This is the knob that sets a laboratory generator's power. It turns through 300 degrees against up to 18 N mm, and has to show its setting on a dial.

Heights are from a plane 0.5 mm above the dial film, the lowest the knob may reach; the shaft's axis is the centre. Under the knob, a washer 16 mm across ends at height 0, a nut 12.7 mm across its corners at 2.2 and a threaded bushing 9 mm across at 3.0. A brass insert, 12.5 mm across with a 0.4 mm chamfer on top, sits from 4.5 to 12 and grips the shaft. Its M3 set screw lies at 8.2, on the pointer's side, and must be reached from outside. A pale disc, 29.8 mm across and 1.5 mm thick, is bonded flush into the top. The dial's ticks begin at a radius of 19.25 mm.

It is wiped with 70% ethanol. One per unit, 1,000 a year.

The insert has to stay fast for years of turning, so black ABS is moulded round it. On a smooth cylinder that isn't enough: ABS doesn't bond to brass, and the grip from its shrinkage relaxes with time, so the knob could slip round and show a wrong power. The insert's designer is therefore asked for a diamond knurl of 0.8 mm pitch, 12.5 mm across its crests, for the ABS to fill; the knob's seat is drawn plain, at the crests. A small mould is reasonable for this volume.

The grip is 33 mm across: 18 N mm then needs only about 1 N at the fingers. A skirt widens the foot to 36.5 mm and ends 1 mm short of the ticks. A small vee notch in the skirt is the pointer, in line with the set screw.

Walls should be even, to avoid sink marks, so the knob is cored from below, where nobody sees it. The side wall and the roof over the insert are about 2 mm thick, and the hub round the insert 1.6 mm. The hub starts at 4.5 mm, 1.5 mm above the bushing, and the hollow round it clears washer and nut. The outside leans 0.3 mm over its height for draft.

The total height is 15.5 mm. The recess for the disc is 30.2 mm across, which leaves 0.2 mm all round. A 3.4 mm hole lets the set screw through. The insert's M3 hole is drilled and tapped through it after moulding, because ABS would run along the knurl into a finished thread.

The part in build123d (millimetres):

```python
"""Power knob. Pointer and set screw lie toward +x."""

from build123d import *

ON = (Align.CENTER, Align.CENTER, Align.MIN)
POWER_KNOB_D = 33
KNOB_H = 15.5
KNOB_WALL = 2
CAP_T = 1.5
CAP_RIM = 1.4
INSERT_D = 12.5  # across the crests of its diamond knurl; the ABS that fills the knurl isn't drawn
INSERT_L = 7.5
INSERT_CHAMFER = 0.4
INSERT_Z = 4.5
SET_Z = 8.2
SET_HOLE = 3.4
d = POWER_KNOB_D

r, skirt, lean, roof = d / 2, d / 2 + 1.75, 0.3, INSERT_Z + INSERT_L
seat, hub, cap = INSERT_D / 2, INSERT_D / 2 + 1.6, d / 2 - CAP_RIM
with BuildPart() as knob:
    with BuildSketch(Plane.XZ) as section:
        Polygon((0, roof), (seat - INSERT_CHAMFER, roof), (seat, roof - INSERT_CHAMFER), (seat, INSERT_Z), (hub, INSERT_Z), (hub + 0.15, roof),
                (r - KNOB_WALL - lean, roof), (r - KNOB_WALL, 4), (skirt - KNOB_WALL - 0.1, 2.5), (skirt - KNOB_WALL, 0),
                (skirt, 0), (skirt - 0.1, 4.5), (r, 5.5), (r - lean, KNOB_H),
                (cap + 0.05, KNOB_H), (cap, KNOB_H - CAP_T), (0, KNOB_H - CAP_T), align=None)
        fillet(section.vertices().filter_by(lambda v: abs(v.Y - roof) < 0.01 and v.X > hub), 0.6)
    revolve(axis=Axis.Z)
    with BuildSketch(Plane.YZ.offset(r + 0.1)):  # pointer notch in the skirt
        Polygon((0, 3.7), (0.9, 6), (-0.9, 6), align=None)
    extrude(amount=2, mode=Mode.SUBTRACT)
    with Locations(Plane.YZ * Pos(0, SET_Z)):
        Cylinder(SET_HOLE / 2, d, align=ON, mode=Mode.SUBTRACT)

result = knob.part
```
